- Closes the end of a tube that holds a frameless motor, and carries the rotor's rear bearing and the brake.
- Datum: outer face of the arm's side plate, z pointing into the tube; angles from the arm's length.
- Side plate: 8 mm thick, 60 mm bore.
- Tube: begins at z = 8, 60 mm bore, 76 mm outside, six M4 threads on a 68 mm circle at 30°, 90° and so on.
- Bearing 12 × 28 × 8, from z = -1 to 7.
- Brake: 56 mm across, seated at z = 7 and reaching inward; three M3 threads on 46 mm at 0°, 120° and 240°; 2 N m.
- The motor's air gap is 0.5 mm, so the bearing must sit within 0.03 mm of the tube's axis.
- A cable passes outside: nothing may stand out more than 10 mm, screw heads included.
- Rain and dust. 60 a year.

What matters is the bearing's position relative to the tube, not to the plate between them. The cap therefore has a long spigot, 59.98 mm across, which goes through the plate and 5 mm into the tube. Its 0.01 mm of radial play keeps the rotor central in the air gap, and it lines up the plate on the way.

It is turned from 6061 bar, and the screw holes are drilled in a jig. The bearing's seat is 8 mm deep, with a 1 mm relief behind the inner ring and a closed 3 mm wall behind that. The wall alone doesn't keep water out: the three holes for the brake's screws run right through the cap, and the flange has no seal. Both faces of the side plate, where cap and tube meet it, and all nine screw heads are therefore laid in sealant.

The brake seats on the same inner face. Beyond that face the spigot is only a 1.8 mm wall, with 0.2 mm of room round the brake. The flange is 76 mm across, flush with the tube, and 5 mm thick. With 3 mm screw heads it stands out 8 mm.

CAD program (build123d, mm):

```python
"""Tube cap. z points into the tube, as in the brief, but z = 0 is the turret's axis: the side plate's outer face lies at z = -82."""

import math
from build123d import *

TUBE_D, TUBE_PCD = 76, 68
TUBE_BORE = 60
BRAKE_D = 56
BRAKE_Z = (-75, -58)
CAP_PILOT, PILOT_PLAY = 5, 0.01  # how deep the cap enters the motor tube, and the radial play of the pilots that line up the rotor
ARM_X, FORK, UPPER_PLATE = 39, 35, 8  # the arm's middle plane, and half the gap of its forks
TUBE_END = ARM_X + FORK  # from the turret's axis
CLEAR = {3: 3.4, 4: 4.5, 5: 5.5, 6: 6.6, 8: 9, 10: 11}  # ISO 273
TIGHT = 0.006
Z = Vector(0, 0, 1)
CUT = Mode.SUBTRACT


def polar(r, angle, centre=(0, 0)):
    return centre[0] + r * math.cos(math.radians(angle)), centre[1] + r * math.sin(math.radians(angle))


def circle_of(pcd, count, start=0, centre=(0, 0)):
    return [polar(pcd / 2, start + 360 * k / count, centre) for k in range(count)]


def frame(origin, z_dir, x_dir=None):
    return Plane(origin=origin, x_dir=x_dir, z_dir=z_dir).location


def facing(way, points):
    """Places on a face that looks along way."""
    return [frame(point, way) for point in points]


def below(z, points=((0, 0),)):
    return facing(-Z, [(x, y, z) for x, y in points])


def outline(corners, z=0, plane=Plane.XY):
    """A polygon; a third number rounds that corner."""
    ends = []
    for before, (x, y, *r), after in zip(corners[-1:] + corners[:-1], corners, corners[1:] + corners[:1]):
        p = Vector(x, y)
        u, v = (Vector(before[:2]) - p).normalized(), (Vector(after[:2]) - p).normalized()
        half, r = math.radians(u.get_angle(v)) / 2, sum(r)
        ends.append((p + u * r / math.tan(half), p + (u + v).normalized() * (r / math.sin(half) - r), p + v * r / math.tan(half)))
    return closed(ends, plane.offset(z))


def closed(arcs, plane):
    edges = [Edge.make_three_point_arc(*arc) for arc in arcs if (arc[0] - arc[2]).length > 1e-6]
    edges += [Edge.make_line(a[2], b[0]) for a, b in zip(arcs, arcs[1:] + arcs[:1]) if (a[2] - b[0]).length > 1e-6]
    face = Face(Wire(edges))
    return plane.location * (face if face.normal_at().Z > 0 else -face)


def chamfered(corners):
    """A half section (r, z); a third number chamfers that corner."""
    points = []
    for before, (r, z, *c), after in zip(corners[-1:] + corners[:-1], corners, corners[1:] + corners[:1]):
        p = Vector(r, z)
        points += [tuple(p + (Vector(q[:2]) - p).normalized() * c[0])[:2] for q in (before, after)] if c else [(r, z)]
    return points


def turned(*corners, mode=Mode.ADD):
    revolve(outline(chamfered(list(corners)), plane=Plane.XZ), Axis.Z, mode=mode)


def sink(places, section):
    """Cuts a round hole of that section (r, depth) at each place."""
    tool = Solid.revolve(outline([(0, 0), *((r, -depth) for r, depth in section), (0, -section[-1][1])], plane=Plane.XZ), 360, Axis.Z)
    with Locations(*places):
        add(tool, mode=CUT)


def drill(places, d, depth, flat=False):
    sink(places, [(d / 2, 0), (d / 2, depth)])


face, r, end, lip = -TUBE_END - UPPER_PLATE, TUBE_BORE / 2 - PILOT_PLAY, BRAKE_Z[0], CAP_PILOT - TUBE_END
with BuildPart() as part:
    turned((0, face - 5), (TUBE_D / 2, face - 5, 1), (TUBE_D / 2, face, 0.3), (r, face), (r, lip, 0.5), (BRAKE_D / 2 + 0.2, lip, 0.3), (BRAKE_D / 2 + 0.2, end),
           (14 - TIGHT, end, 0.5), (14 - TIGHT, end - 8), (11, end - 8), (11, end - 9), (0, end - 9))
    drill(below(face - 5, circle_of(TUBE_PCD, 6, 30)), CLEAR[4], 5)
    drill(below(face - 5, circle_of(46, 3)), CLEAR[3], end - face + 5)

result = part.part
```
